We need the earthed skin of a 24 kV T-shaped cable connector, 20,000 a year. Datum: the crossing of the two axes; +y runs to the bushing, −x down the cable leg.

It encloses and bonds to a rubber insulation body, injected inside it through a 10 mm port on the +x side. That body's diameters:
- Crossbar: 70 mm from y −66 to −51, 74 from −48 to 50.5, 72 from 52 to 90.5, 68.5 from 92 to 97.5.
- Leg: 72 mm at x 0, 77 from −44 to −148, 66 from −194 to −215.

Beyond y 97.5 the skin must grip the bushing's earthed collar, 70 mm across, for about 10 mm. At the other end a cap grips a 74 mm seat from y −66 to −51.

Provide a fixing for an M4 ring terminal and a flat for a label. From any point to that terminal: 5 kilo-ohms at most. The next phase limits us to z ±57 mm. Cable boxes are damp.

The skin must conduct, stretch over a collar and bond to rubber, so it is injection moulded in semiconducting EPDM of 100 ohm cm at most. A 2 mm wall follows the insulation. From the bushing end to the terminal that gives about 1 × 0.28/(π × 0.079 × 0.002) = 0.56 kilo-ohm, and it is thin enough to stretch off its cores: the leg's 66 mm mouth has to pass a 77 mm core.

The cuff's bore is 68.5 mm, 1.5 under the collar, and flares to 71.5 mm to ride on. Its wall is 4.75 mm.

Two eyes stand at x −173, where the leg tapers, so they reach only z ±51. They are 9.5 mm thick with 4.2 mm holes. The mould parts through them, with the holes along its pull. A 22 mm boss surrounds the filling port, and a raised panel on the leg takes the label.

The part in build123d (millimetres):

```python
"""Outer screen."""

from build123d import *

BAR_D, WAIST_D, CAP_SEAT_D = 78, 76, 74
FRONT, REAR = 108.5, 66
CUFF_AT, WAIST_AT, CAP_SEAT_AT, STEP = 92, 50.5, 48, 1.5
LEG, LEG_D, ROOT_D, NOSE_D = 215, 81, 76, 70
ROOT_AT, TAPER_AT, NOSE_AT = 44, 148, 194
BLEND, EDGE_R, RIM_R, SEAM = 2, 1.2, 0.5, 0.2
SCREEN = 2
EYE_AT, EYE_UP, EYE_R, EYE_T, EYE_HOLE, EYE_BLEND = 173, 43.5, 7.5, 9.5, 4.2, 1
PANEL_AT, PANEL_L, PANEL_H, PANEL_OUT = 96, 20, 26, 41
BOSS_D, BOSS_OUT = 22, 47
PORT_D, PORT_R = 10, 3  # the insulation is injected through the boss; conductive paint closes it
CONE_TIP, CONE_FOOT, CONE_L, COLLAR_D, STEM_PROUD = 46, 56, 90, 70, 1.5
GRIP = 1.5  # the rubber is this much smaller across than bushing, plug and adapter
PLUG_MOUTH = 46
LEAD_IN = 1.5
PLUG_TIP = 40  # small end of the bore for the maker's own short insulating plug, which is GRIP larger across
THROAT_MOUTH, THROAT_LAND = 37, 6  # throat round the cable lug's palm, flared at both ends
PALM_W = 32
PALM_T = 12
TIP_AT = PALM_T / 2 + STEM_PROUD
SHOULDER_AT = TIP_AT + CONE_L
CUFF_R = (COLLAR_D - GRIP) / 2
LEG_SIDE = [(0, ROOT_D / 2), (-ROOT_AT, LEG_D / 2), (-TAPER_AT, LEG_D / 2), (-NOSE_AT, NOSE_D / 2), (-LEG, NOSE_D / 2)]
BAR_SIDE = [(CAP_SEAT_D / 2, -REAR), (CAP_SEAT_D / 2, -CAP_SEAT_AT - 2 * STEP), (BAR_D / 2, -CAP_SEAT_AT),
            (BAR_D / 2, WAIST_AT), (WAIST_D / 2, WAIST_AT + STEP), (WAIST_D / 2, CUFF_AT - STEP)]


def tee(inset, front):
    """The solid tee, inset from its outside; front is the profile of the bushing end."""
    with BuildPart() as body:
        with BuildSketch():
            Polygon((0, -REAR), *[(r - inset, y) for r, y in BAR_SIDE], *front, align=None)
        revolve(axis=Axis.Y)
        with BuildSketch(Plane.XZ):
            Polygon((0, 0), *[(x, r - inset) for x, r in LEG_SIDE], (-LEG, 0), align=None)
        revolve(axis=Axis.X)
        fillet(body.edges().filter_by(GeomType.BSPLINE), BLEND + inset)
    return body.part


def filling():
    """All that lies inside the outer screen, up to the bushing's shoulder."""
    with BuildPart() as room:
        add(tee(SCREEN, [(CUFF_R, CUFF_AT), (CUFF_R, SHOULDER_AT), (0, SHOULDER_AT)]))
        with BuildSketch(Plane.YZ):
            Circle(PORT_D / 2)
        extrude(amount=BOSS_OUT)
        fillet(room.edges(Select.NEW), PORT_R)
    return room.part


def sockets():
    """The crossbar's bore: plug taper, throat round the palm, bushing taper, and cuff with its lead-in."""
    foot = (CONE_FOOT - GRIP) / 2
    with BuildPart() as bore:
        with BuildSketch() as side:
            Polygon((0, -REAR - LEAD_IN), (CUFF_R, -REAR - LEAD_IN), (CUFF_R, -REAR), (PLUG_MOUTH / 2, -REAR),
                    (PLUG_TIP / 2, -TIP_AT), (THROAT_MOUTH / 2, -TIP_AT), (PALM_W / 2, -THROAT_LAND / 2),
                    (PALM_W / 2, THROAT_LAND / 2), (THROAT_MOUTH / 2, TIP_AT), ((CONE_TIP - GRIP) / 2, TIP_AT),
                    (foot, SHOULDER_AT), (CUFF_R, SHOULDER_AT), (CUFF_R, FRONT - 2 * LEAD_IN),
                    (CUFF_R + LEAD_IN, FRONT), (0, FRONT), align=None)
            fillet([v for v in side.vertices() if v.X in (PLUG_MOUTH / 2, foot)], LEAD_IN)
        revolve(axis=Axis.Y)
    return bore.part


def eye():
    """The upper earthing eye, with its ramp down to the leg."""
    root = NOSE_D / 2 - SCREEN
    with BuildPart() as tab:
        with BuildSketch(Plane.XZ):
            with BuildLine():
                crown = CenterArc((-EYE_AT, EYE_UP), EYE_R, 180, -125)
                ramp = TangentArc(crown @ 1, (-TAPER_AT, LEG_D / 2 - EDGE_R / 2), tangent=crown % 1)
                Polyline(ramp @ 1, (-TAPER_AT, root), (-EYE_AT - EYE_R, root), crown @ 0)
            make_face()
        extrude(amount=EYE_T / 2, both=True)
        fillet(tab.edges().filter_by(Plane.XZ), EDGE_R)
    return tab.part


def label_panel():
    with BuildPart() as panel:
        with BuildSketch(Plane.XZ):
            with Locations((-PANEL_AT, 0)):
                RectangleRounded(PANEL_L, PANEL_H, 2 * EDGE_R)
        extrude(amount=PANEL_OUT)
        fillet(panel.edges().group_by(Axis.Y)[0], EDGE_R)
    return panel.part


def housing(pierced=True):
    """The housing's outside, as one solid."""
    with BuildPart() as body:
        add(tee(0, [(BAR_D / 2, CUFF_AT), (BAR_D / 2, FRONT), (0, FRONT)]))
        fillet(body.faces().filter_by(GeomType.PLANE).edges(), RIM_R)
        with Locations(Rot(0, 0, 0), Rot(180, 0, 0)):
            add(eye())
        fillet(body.edges(Select.NEW), EYE_BLEND)
        with BuildSketch(Plane.XZ):  # parting seam
            top = [(x, r + SEAM) for x, r in LEG_SIDE[:3]]
            Polygon(*top, *[(x, -z) for x, z in reversed(top)], align=None)
            Circle(BAR_D / 2 + SEAM)
        extrude(amount=SEAM, both=True)
        add(label_panel())
        with BuildSketch(Plane.YZ):  # filling boss
            Circle(BOSS_D / 2)
        extrude(amount=BOSS_OUT)
        fillet(body.edges().group_by(Axis.X)[-1], EDGE_R)
        if pierced:
            with Locations((-EYE_AT, 0, EYE_UP), (-EYE_AT, 0, -EYE_UP)):
                Cylinder(EYE_HOLE / 2, EYE_T, rotation=(90, 0, 0), mode=Mode.SUBTRACT)
    return body.part


with BuildPart() as screen:
    add(housing())
    add(filling(), mode=Mode.SUBTRACT)
    add(sockets(), mode=Mode.SUBTRACT)

result = screen.part
```
